A plastic centrifuge rotor needs a metal centre that sits on the drive hub without play and can be taken off again. The hub has a cone of 20° included angle, 12.5 mm across at its shoulder and 11 mm long, then an M8 stud. Measured from that shoulder, the rotor's central boss, 22 mm across, runs from 4 to 12.5 mm, and a 16 mm washer presses on its top face with about 1.9 kN from the nut. The part passes some 0.1 N m of drive and must never turn or creep in the plastic. Diluted bleach and samples may seep in. 20,000 a year are wanted.

The nut's 1.9 kN must go from washer to cone through metal, because plastic would creep and let the rotor loosen. So this is a turned brass piece that the rotor is moulded round, 11.5 mm long, with its upper face level with the boss. Its bore tapers with the hub, from 12.15 mm to 8.5, which clears the stud, and it stops 1 mm above the shoulder so that only the cone bears. Under the washer a 13 mm neck gives 76 mm² of metal, or 25 MPa. The body is 15 mm across. A knurled ring, 17 mm across and 3.5 mm wide, stops it turning, and has 2.5 mm of plastic above it, below it and round it. The cone is bored in the same chucking as the body and knurl, so it runs true to what the mould holds.

CAD program (CadQuery, mm):

```python
"""Rotor bush. Drawn with z = 0 at its lower end, 1 mm above the hub's shoulder; DISH_Z, BUSH_Z and HUB_Z are heights above the bench."""

from math import radians, tan
import cadquery as cq

DISH_Z = 125.5
STUD_HOLE = 8.5
BUSH_L, BUSH_D, BUSH_NECK_D, BUSH_NECK_L, KNURL_D, KNURL_L = 11.5, 15, 13, 2.5, 17, 3.5  # moulded into the rotor
BUSH_Z = DISH_Z - BUSH_L
HUB_Z = 113
CONE_D = 12.5
CONE_ANGLE = 10


def cone_d(rise):
    """The hub's cone, so far above its shoulder."""
    return CONE_D - 2 * rise * tan(radians(CONE_ANGLE))


def bush_blank():
    neck = cq.Workplane("XY").circle(BUSH_NECK_D / 2).extrude(BUSH_L)
    body = cq.Workplane("XY").circle(BUSH_D / 2).extrude(BUSH_L - BUSH_NECK_L)
    knurl = (
        cq.Workplane("XY", origin=(0, 0, BUSH_L - BUSH_NECK_L))
        .circle(KNURL_D / 2)
        .extrude(-KNURL_L)  # knurled
    )
    return neck.union(body).union(knurl)


cone = cq.Solid.makeCone(cone_d(BUSH_Z - HUB_Z) / 2, cone_d(DISH_Z - HUB_Z) / 2, BUSH_L)

bush = (
    bush_blank()
    .cut(cq.Workplane(obj=cone))
    .faces(">Z")
    .workplane(origin=(0, 0, 0))
    .hole(STUD_HOLE)
)

result = bush
```
